If a robot's turning axis runs past its range, this part must stop it without breaking the castings on either side. It hangs from a boss under the turning frame, in a socket 42 mm across and 70 mm deep, where an M10 set screw bears on it 10 mm above the boss's face. A fixed lug on the base meets it from the side, and the lug's top is 90 mm below that face. Screw heads that it sweeps over are 136 mm below. The loaded arm brings 4.6 kJ at full speed. After a crash the foundry's fitter pulls it out and fits a new one. We make 400 robots a year, one in each.

Something has to absorb 4.6 kJ, and a stiff pin would pass the blow to the castings. So it is meant to bend. I turn it from 42CrMo4 and temper it to 32 HRC, tough enough to fold without snapping.

The shank is 41.8 mm, an easy fit in the socket. At a yield of about 750 MPa it folds at 41.8³ / 6 × 750 = 9.1 kN m, so 4.6 kJ bends it by 4.6 / 9.1 = 0.5 rad, or 29°. It reaches 133 mm below the boss, 3 mm clear of the screw heads. At 29° its tip is still 116 mm down, 26 mm below the lug's top. It would slip over only at about 47°, after some 7 kJ.

Near the lug the bending moment is small, so the pin tapers to a 32 mm tip.

The model, in build123d:

```python
"""Stop pin."""

import math
from typing import NamedTuple
from build123d import *

X, Y, Z = Vector(1, 0, 0), Vector(0, 1, 0), Vector(0, 0, 1)
PLAY = 0.06  # off the diameter of a spigot or a running shaft


def point(axis, level, u=0, v=0):
    """A point at a level along an axis; u and v are the other two coordinates, in the order x, y, z."""
    return Vector(level, u, v) if abs(axis.X) > 0.5 else Vector(u, level, v) if abs(axis.Y) > 0.5 else Vector(u, v, level)


def facing(origin, way, side=None):
    """The place of a piece whose z points this way, and whose x points to that side."""
    return Location(Plane(origin, x_dir=side or (Y if abs(way.X) > 0.99 else X - way * way.X), z_dir=way))


def polar(radius, angle, centre=(0, 0)):
    return centre[0] + radius * math.cos(math.radians(angle)), centre[1] + radius * math.sin(math.radians(angle))


def corners(*points):
    """The circles of a polygon whose corners (u, v, radius) are rounded, counter-clockwise."""
    points = [(*p, 0)[:3] for p in points]
    if sum(a[0] * b[1] - a[1] * b[0] for a, b in zip(points, points[1:] + points[:1])) < 0:
        points.reverse()
    circles = []
    for before, (u, v, radius), after in zip(points[-1:] + points, points, points[1:] + points[:1]):
        back, on = (Vector(*before[:2]) - Vector(u, v)).normalized(), (Vector(*after[:2]) - Vector(u, v)).normalized()
        centre = Vector(u, v) + ((back + on) * (radius / abs(on.cross(back).Z)) if radius else Vector())
        circles.append((centre.X, centre.Y, math.copysign(radius, on.cross(back).Z)))
    return circles


def oblong(u0, u1, v0, v1, radius=0):
    return corners((u0, v0, radius), (u1, v0, radius), (u1, v1, radius), (u0, v1, radius))


def outline(axis, level, circles):
    """The sketch inside a belt that runs counter-clockwise round circles (u, v, radius); a negative radius is a hollow."""
    on = lambda circle, angle: point(axis, level, *polar(circle[2], angle, circle))
    if len(circles) == 1:
        return Face(Wire.make_circle(circles[0][2], Plane(facing(point(axis, level, *circles[0][:2]), axis))))
    normals = [math.degrees(math.atan2(b[1] - a[1], b[0] - a[0]) - math.acos((a[2] - b[2]) / math.dist(a[:2], b[:2]))) for a, b in zip(circles, circles[1:] + circles[:1])]
    edges = []
    for circle, following, enter, leave in zip(circles, circles[1:] + circles[:1], normals[-1:] + normals, normals):
        if circle[2]:
            turn = (leave - enter) % 360 - 360 * (circle[2] < 0)
            edges.append(Edge.make_three_point_arc(on(circle, enter), on(circle, enter + turn / 2), on(circle, leave)))
        edges.append(Edge.make_line(on(circle, leave), on(following, leave)))
    return Face(Wire(edges))


def prism(axis, circles, start, end, mode=Mode.ADD):
    """Extrudes an outline from one level to another."""
    return extrude(outline(axis, start, circles), end - start, dir=axis, mode=mode)


def stepped(steps, lead):
    """The line (radius, z) of a stepped shaft or, with a negative lead, bore: (diameter, from, to) each, with lead-in chamfers."""
    line = []
    for k, (d, start, end) in enumerate(steps):
        free = [not 0 <= j < len(steps) or (d - steps[j][0]) / lead > 2.5 for j in (k - 1, k + 1)]
        line += [(d / 2 - lead, start), (d / 2, start + abs(lead))] if free[0] and d else [(d / 2, start)]
        line += [(d / 2, end - abs(lead)), (d / 2 - lead, end)] if free[1] and d else [(d / 2, end)]
    return line


class Turned(NamedTuple):
    """A turned shape about z: the steps of its outside and of its bore."""
    outside: list
    bore: list = ()
    lead: float = 0.5

    def lines(self):
        return stepped(self.outside, self.lead), stepped(self.bore or [(0, self.outside[0][1], self.outside[-1][2])], -self.lead)

    def section(self):
        outside, bore = self.lines()
        return outline(Y, 0, corners(*outside, *bore[::-1]))


def machine(*groups):
    """Takes seats, flats and holes out of the piece that is being built."""
    for features in groups:
        add([feature.solid() for feature in features], mode=Mode.SUBTRACT)


STOP_SHANK = 42
STOP_SOCKET = 70
STOP_PIN = Turned([(32, -133, -84), (STOP_SHANK - 3 * PLAY, -72, STOP_SOCKET)], lead=1)
shape = STOP_PIN
holes = ()
gear = None
flats = ()
keyway = None

with BuildPart() as piece:
    if gear:
        extrude(gear.sketch(), gear.end - gear.start, dir=Z)
        if hub := [(r, z) for r, z in shape.lines()[0] if r < gear.tip / 2 - 1.1]:
            revolve(outline(Y, 0, corners((0, hub[0][1]), *hub, (0, hub[-1][1]))), Axis.Z)
        if bore := shape.bore and shape.lines()[1]:
            revolve(outline(Y, 0, corners((0, bore[0][1]), *bore, (0, bore[-1][1]))), Axis.Z, mode=Mode.SUBTRACT)
    else:
        revolve(shape.section(), Axis.Z)
    if keyway:
        prism(Z, oblong(0, keyway.top, -keyway.width / 2, keyway.width / 2), shape.outside[0][1], shape.outside[-1][2], Mode.SUBTRACT)
    machine(*filter(None, (flats, holes)))

result = piece.part
```
